The grip of a blowtorch is held off the tank by two of these posts, one at each end. Sizes are from the post's inner end face, along its axis.

- The inner end bears on a round spacer 9.5 mm across. An M6 screw enters it by 11.7 mm. The post must be held from turning while the screw is tightened.
- The grip's axis crosses the post's at 41 mm, at right angles.
- The grip is 79.5 mm long with ends 18 mm across. Each end face lies 3.75 mm from its post's axis.
- One M5 bolt, 95 mm long, runs through both posts and the grip. Its head is 9 mm across, its nut 9.2 mm over corners and 6.2 mm high.
- One post may take the whole handle load of 60 N, in any direction.
- Outdoors, handled daily, bright finish.
- 8,000 a year.

At 8,000 a year a forging die pays, and forging gives eye and stem in one piece without cutting away a thick bar. I use CW617N forging brass, nickel plated.

The inner end is a hexagon 10 mm across flats for a spanner. Two of its corners lie in the parting plane, so it needs no added draft. It is tapped M6 to 13.5 mm, 1.8 mm more than the screw needs.

The stem tapers to 5.5 mm just before the eye, where the lever is short: 60 x 12.75 / 16.3 = 47 MPa.

The eye is 21.5 mm across, so its flat covers the grip's end, and 7.5 mm thick. The bolt leaves (95 − 79.5 − 6.2) / 2 = 4.6 mm for each eye, so I counterbore 3.5 mm deep and keep 4 mm under head and nut. The counterbore is 12.5 mm wide.

The part in CadQuery (millimetres):

```python
"""Handle post."""

from math import radians, tan
import cadquery as cq

M6 = (6, 1)
DRAFT = 2
POST_X = 56.5
GRIP_X = 97.5
POST_D = 11.5
POST_BUTT = 8.5
POST_NECK = 5.5
EYE_D, EYE_T, SPOT_D, SPOT_DEPTH = 21.5, 7.5, 12.5, 3.5
POST_THREAD = 13.5
BOLT_HOLE = 5.5
POINT = tan(radians(20))  # slope of a 140 degree drill point
POST_L = GRIP_X - POST_X


def turned(*points):
    """Revolves corners (diameter, distance along x) about x."""
    return (
        cq.Workplane("XY")
        .polyline([(x, d / 2) for d, x in points])
        .close()
        .revolve(360, (0, 0), (1, 0))
    )


def post_forging():
    slope, neck = EYE_T * tan(radians(2 * DRAFT)), POST_L - EYE_D / 2
    shank = turned(
        (0, 0), (POST_D + 0.2, 0), (POST_D + 0.2, POST_BUTT - 1), (POST_D - 1.8, POST_BUTT),
        (POST_NECK, neck - 2), (POST_NECK + 1.2, neck + 2), (0, neck + 2),
    )
    shank = shank.edges(cq.selectors.RadiusNthSelector(0)).fillet(4)
    shank = shank.intersect(cq.Workplane("YZ").polygon(6, POST_D).extrude(POST_L))
    eye = (
        cq.Workplane("XZ", origin=(POST_L, 0, 0))
        .polyline([
            (0, -EYE_T / 2), ((EYE_D - slope) / 2, -EYE_T / 2), (EYE_D / 2, 0),
            ((EYE_D - slope) / 2, EYE_T / 2), (0, EYE_T / 2),
        ])
        .close()
        .revolve(360, (0, 0), (0, 1))
        .faces("|Z").edges().fillet(1.2)
    )
    return shank.union(eye)


tap_d = M6[0] - M6[1]
tap_end = POST_THREAD + 1.6 * M6[1]
thread = turned(
    (0, 0), (M6[0], 0), (M6[0], POST_THREAD), (tap_d, POST_THREAD),
    (tap_d, tap_end), (0, tap_end + tap_d / 2 * POINT),
)

result = (
    post_forging()
    .copyWorkplane(cq.Workplane("XY", origin=(POST_L, 0, EYE_T / 2)))
    .cboreHole(BOLT_HOLE, SPOT_D, SPOT_DEPTH)
    .cut(thread)
)
```
